Below the touchscreen of a robot's mast the head is open at the front, so that the leads can be reached. A removable cover has to close it.

Datum: the corner where the mast's sloping neck meets the head's front edge; X forward, Z up.

- Mast: painted 2 mm steel sheet, 80 mm wide. The neck rises 40 mm over 45 mm forward, and the cover should carry that slope on.
- Screen: the lower edge of its back is at X 27, Z 78.7, and it leans away above.
- Inside, a bracket has its front face at X 24.5, from Z 56 up. Its two side ears are 75.5 mm apart over their outer faces, with M4 nuts at X 13, Z 68.
- The cover comes off forward, with the screws reached from the sides.
- It may be pushed by hand with 100 N.
- 400 a year.

The cover should look like a continuation of the mast, so it is folded from the same kind of sheet, only thinner: 1.5 mm S235, laser cut, bent and powder coated.

The front wall stands at X 27, level with the lower edge of the screen's back, and ends at Z 78, 0.7 mm under it. Two cheeks fold back to the mast's 80 mm width and stop 0.5 mm short of the head. Inside they are 77 mm apart, which leaves 0.75 mm on each side of the ears in bare sheet. Coats of about 0.08 mm on cheek and ear take 0.16 mm of that, which leaves 0.59 mm, or 1.18 mm in all. Bent widths vary by 0.3 mm either way, so a narrow cover on a wide bracket takes 0.6 mm of it and still goes on. In the mast's 2 mm sheet only 0.18 mm in all would be left after coating, and some covers would jam. The screws have a locking patch and are only lightly tightened, so that they hold the cover without drawing its cheeks in to the ears. Pushed near its top, the cover meets the head after 0.5 mm, and its front wall can bend 0.5 mm more before it meets the bracket; pushed below Z 56, the cover tips until its cheeks meet the head, 0.5 mm behind them.

The underside is a third flap, bent to the neck's slope. It is 71 mm wide, so it folds between the cheeks without touching them. A push of 100 N on its rear edge, 35.5 mm from the bend, stresses the 1.5 mm sheet to 133 N/mm2, and S235 yields at 235. Each cheek has a 5 mm hole for its M4 screw, with a 2.5 mm slit from there to the top edge.

CAD program (CadQuery, mm):

```python
"""Chin: the cover below the touchscreen. The datum corner lies at X 362, Z 932."""

import math
import cadquery as cq

SEAM = 0.5
MAST_W = 80
MAST_T = 2
SHAFT_X = 317
NECK_Z = 892
HEAD_X = 362
HEAD_Z = 932
CHIN_X = 389
CHIN_Z = 1010
NECK_SLOPE = (HEAD_Z - NECK_Z) / (HEAD_X - SHAFT_X)
CHIN_SCREW_X = 375
CHIN_SCREW_Z = 1000
CHIN_SLIT = 2.5
CHIN_T = 1.5  # thinner than the mast, so that the coated cheeks clear the bracket's ears
CHIN_BEND = 2 * MAST_T - CHIN_T  # inside radius; outside, the edges are as round as the mast's

rear = HEAD_X + SEAM
rise = lambda x: HEAD_Z + (x - HEAD_X) * NECK_SLOPE

# Front and sides, bent from one sheet
chin = (
    cq.Workplane("XY", origin=(rear, 0, rise(CHIN_X) + 3))
    .box(CHIN_X - rear, MAST_W, CHIN_Z - rise(CHIN_X) - 3, centered=(False, True, False))
    .edges("|Z and >X")
    .fillet(CHIN_BEND + CHIN_T)
    .faces("<X or <Z or >Z")
    .shell(-CHIN_T)
)

# Cheeks, down to the slope of the neck
cheek_x = CHIN_X - 2 * MAST_T - 1
cheek = (
    cq.Workplane("XZ", origin=(0, -MAST_W / 2, 0))
    .polyline([(rear, rise(rear)), (cheek_x, rise(cheek_x)), (cheek_x, CHIN_Z), (rear, CHIN_Z)])
    .close()
    .extrude(-CHIN_T)
)
chin = chin.union(cheek).union(cheek.mirror("XZ"))

# Sloping underside, bent up into the front
slope = math.atan(NECK_SLOPE)
inner_x = CHIN_X - CHIN_T
inner_z = rise(inner_x) + CHIN_T / math.cos(slope)
underside = (
    cq.Workplane("XZ")
    .polyline([
        (rear, rise(rear)),
        (CHIN_X, rise(CHIN_X)),
        (CHIN_X, CHIN_Z),
        (inner_x, CHIN_Z),
        (inner_x, inner_z),
        (rear - CHIN_T * math.sin(slope), rise(rear) + CHIN_T * math.cos(slope)),
    ])
    .close()
    .extrude(MAST_W / 2 - 2 * MAST_T - 0.5, both=True)
    .edges("|Y")
    .edges(cq.selectors.NearestToPointSelector((CHIN_X, 0, rise(CHIN_X))))
    .fillet(CHIN_BEND + CHIN_T)
    .edges("|Y")
    .edges(cq.selectors.NearestToPointSelector((inner_x, 0, inner_z)))
    .fillet(CHIN_BEND)
)
chin = chin.union(underside)

# Screw holes, slit open to the top
slits = (
    cq.Workplane("XZ", origin=(CHIN_SCREW_X, 0, CHIN_SCREW_Z))
    .circle(2.5)
    .extrude(MAST_W, both=True)
    .moveTo(0, (CHIN_Z - CHIN_SCREW_Z) / 2)
    .rect(CHIN_SLIT, CHIN_Z - CHIN_SCREW_Z)
    .extrude(MAST_W, both=True)
)

result = chin.cut(slits)
```
